A motor's rear bearing must not move along the shaft, since an angle sensor sits just behind it. This part holds the bearing's outer ring in its seat. Heights are from the machined face round the bearing.

- Bearing: 35 mm outside; its outer ring's end face runs in to 28.6 mm and stands 0.08 to 0.2 mm above the machined face.
- Thrust on the part: 250 N, away from the seat.
- Recess that centres it: 52.1 mm across.
- Threads: three M3 on a 44 mm circle, at 90, 210 and 330°.
- Two 6 mm feet of the sensor carrier stand on the machined face, on the same circle at 0 and 180°.
- The carrier's spigot, 28.8 mm with crush ribs out to 29.06, centres in this part. The carrier's underside is 2.4 mm up.
- A circlip that sweeps a 21.5 mm circle turns inside.
- Needed: 20,000 a year.

It's a flat clamp with accurate holes, so I blank it from DC01 sheet and zinc-plate it.

The plate is 1.9 mm thick. On a ring 0.2 mm proud its top lies at 2.1 mm, which leaves 0.3 mm under the carrier for the dishing that comes with clamping. It bears only on the outer ring: the 29 mm hole clears the circlip and gives the carrier's crush ribs something to bite on.

The outside is 52 mm, 0.05 mm a side inside the recess. Three 3.4 mm holes take the M3 screws, and the thrust adds 250/3 = 83 N to each.

The carrier's feet pass through two open notches 6.5 mm wide, so they stand on the casting and don't move with the plate. Between each notch and the hole 4.25 mm of steel remains. The notches' outer corners are rounded to 1 mm.

CAD program (build123d, mm):

```python
"""Retainer. z = 0 is its underside, which lies on the bearing's outer ring, 0.08 to 0.2 mm above the machined face."""

from math import cos, hypot, radians, sin
from build123d import *

M3_HOLE = 3.4
RETAINER_D = 52
RETAINER_HOLE = 29
RETAINER_T = 1.9
RETAINER_CIRCLE = 44
RETAINER_ANGLES, CARRIER_ANGLES = (90, 210, 330), (0, 180)
FOOT_D = 6
FOOT_PLAY = 0.5


def polar(radius, angle):
    return radius * cos(radians(angle)), radius * sin(radians(angle))


RETAINER_SCREWS = [polar(RETAINER_CIRCLE / 2, a) for a in RETAINER_ANGLES]

with BuildPart() as retainer:
    with BuildSketch() as plate:
        Circle(RETAINER_D / 2)
        Circle(RETAINER_HOLE / 2, mode=Mode.SUBTRACT)
        with Locations(RETAINER_SCREWS):
            Circle(M3_HOLE / 2, mode=Mode.SUBTRACT)
        with Locations([Location(polar(RETAINER_D / 2, a), a) for a in CARRIER_ANGLES]):  # notches for the carrier's feet
            SlotCenterToCenter(RETAINER_D - RETAINER_CIRCLE, FOOT_D + FOOT_PLAY, mode=Mode.SUBTRACT)
        fillet([v for v in plate.vertices() if hypot(v.X, v.Y) > RETAINER_D / 2 - 0.1], 1)
    extrude(amount=RETAINER_T)

result = retainer.part
```
